- Sits in one cheek of a robot's forked wrist. It holds a driven cross shaft inside, and steadies the tilting wrist head outside.
- Datum: the cheek's outer face; minus is inward. The cheek is 11 mm thick, with a 54 mm bore and four M4 threads on a 66 mm circle.
- Head: its 40 × 52 × 7 bearing lies from −26.5 to −19.5 and needs 0.5 mm of end float; its 42 × 52 × 4 lip seal lies from −17.5 to −13.5.
- Shaft: 12 mm diameter inward of −21, 18 mm from −21 to −4, 15 mm outward of −4. It runs in a 6901 (12 × 24 × 6) and a 6202 (15 × 35 × 11), with an 18 × 30 × 7 lip seal between them.
- A pulley begins at +11.5; its belt drives with up to 130 N, centred at +24.5.
- Shaft speed 5,250 rpm. The head may press with about 600 N.
- Grease inside, dust outside; 1,000 a year.

Everything here shares one axis, so I turn the part from C45 and blacken it.

Outside, a 39.98 mm seat lets the head bearing slide on last. The next step begins at −19, which leaves the 0.5 mm of float. It is 42 mm across and is the head seal's track; a 25° cone at its start opens the lip as the head seal passes over. A 53.96 mm pilot fills the cheek, and a flange 78 mm across and 7 mm thick takes the four M4 screws.

Inside, the 6901 sits at the nose, from −27 to −21, and the 6202 from −4 to +7, flush with the flange. That puts the larger bearing next to the belt. The lip seal lies between them from −12 to −5, so the 6202 stays outside the grease and must be a shielded type. Both bearing seats are 0.01 mm under size, for a light press.

The thinnest wall over a seal or bearing is 6 mm, between the 30 mm seal seat and the 42 mm track.

The model, in CadQuery:

```python
"""Cartridge."""

import math
import cadquery as cq

LEAD_IN, SEAL_NOSE = 0.5, 25  # chamfer, and the angle of the cone that opens a seal's lip, ISO 6194
PILOT_PLAY = 0.04
SMALL_BEARING_GRIP = 0.01
BEARING_SLIP = 0.02  # g6: the ring that goes on last slides
CLEARANCE = {3: 3.4, 4: 4.5, 5: 5.5, 6: 6.6, 8: 9, 10: 11, 12: 13.5, 16: 17.5}

HEAD_BEARING, SHAFT_BEARING, PULLEY_BEARING = (40, 52, 7), (12, 24, 6), (15, 35, 11)
HEAD_SEAL, SHAFT_SEAL, HEAD_FLOAT = (42, 52, 4), (18, 30, 7), 0.5  # the head is located endways at the fork's other cheek, so its bearing here floats
WRIST_SIDE = 61
FORK_HALF = 50
CARTRIDGE_FLANGE, CARTRIDGE_FLANGE_T, CARTRIDGE_PILOT, CARTRIDGE_NOSE = 78, 7, 54, 34

CHEEK = WRIST_SIDE - FORK_HALF
HEAD_BEARING_Y = CARTRIDGE_NOSE + LEAD_IN
NOSE_Z, HEAD_TRACK_Z = CARTRIDGE_NOSE - WRIST_SIDE, HEAD_BEARING_Y + HEAD_BEARING[2] + HEAD_FLOAT - WRIST_SIDE
PULLEY_BEARING_Z = CARTRIDGE_FLANGE_T - PULLEY_BEARING[2]
SHAFT_SEAL_Z = PULLEY_BEARING_Z - 1 - SHAFT_SEAL[2]
SHAFT_BEARING_Z = NOSE_Z + SHAFT_BEARING[2]

# radii of the steps, outside and inside
head_r = (HEAD_BEARING[0] - BEARING_SLIP) / 2
track_r = HEAD_SEAL[0] / 2
pilot_r = (CARTRIDGE_PILOT - PILOT_PLAY) / 2
flange_r = CARTRIDGE_FLANGE / 2
shaft_r = (SHAFT_BEARING[1] - SMALL_BEARING_GRIP) / 2
bore_r = 21 / 2
seal_r = SHAFT_SEAL[1] / 2
pulley_r = (PULLEY_BEARING[1] - SMALL_BEARING_GRIP) / 2

outside = [
    (head_r - LEAD_IN, NOSE_Z),
    (head_r, NOSE_Z + LEAD_IN),
    (head_r, HEAD_TRACK_Z),
    (track_r, HEAD_TRACK_Z + (track_r - head_r) / math.tan(math.radians(SEAL_NOSE))),
    (track_r, -CHEEK),
    (pilot_r - LEAD_IN, -CHEEK),
    (pilot_r, -CHEEK + LEAD_IN),
    (pilot_r, 0),
    (flange_r - LEAD_IN, 0),
    (flange_r, LEAD_IN),
    (flange_r, CARTRIDGE_FLANGE_T - LEAD_IN),
    (flange_r - LEAD_IN, CARTRIDGE_FLANGE_T),
]
inside = [
    (shaft_r + LEAD_IN, NOSE_Z),
    (shaft_r, NOSE_Z + LEAD_IN),
    (shaft_r, SHAFT_BEARING_Z),
    (bore_r + LEAD_IN, SHAFT_BEARING_Z),
    (bore_r, SHAFT_BEARING_Z + LEAD_IN),
    (bore_r, SHAFT_SEAL_Z - LEAD_IN),
    (bore_r + LEAD_IN, SHAFT_SEAL_Z),
    (seal_r, SHAFT_SEAL_Z),
    (seal_r, PULLEY_BEARING_Z - LEAD_IN),
    (seal_r + LEAD_IN, PULLEY_BEARING_Z),
    (pulley_r, PULLEY_BEARING_Z),
    (pulley_r, CARTRIDGE_FLANGE_T - LEAD_IN),
    (pulley_r + LEAD_IN, CARTRIDGE_FLANGE_T),
]

cartridge = (
    cq.Workplane("XZ")
    .polyline(outside + inside[::-1])
    .close()
    .revolve(360, (0, 0, 0), (0, 1, 0))
    .faces(">Z")
    .workplane(origin=(0, 0, 0))
    .polarArray(66 / 2, 45, 360, 4)
    .hole(CLEARANCE[4])
)

result = cartridge
```
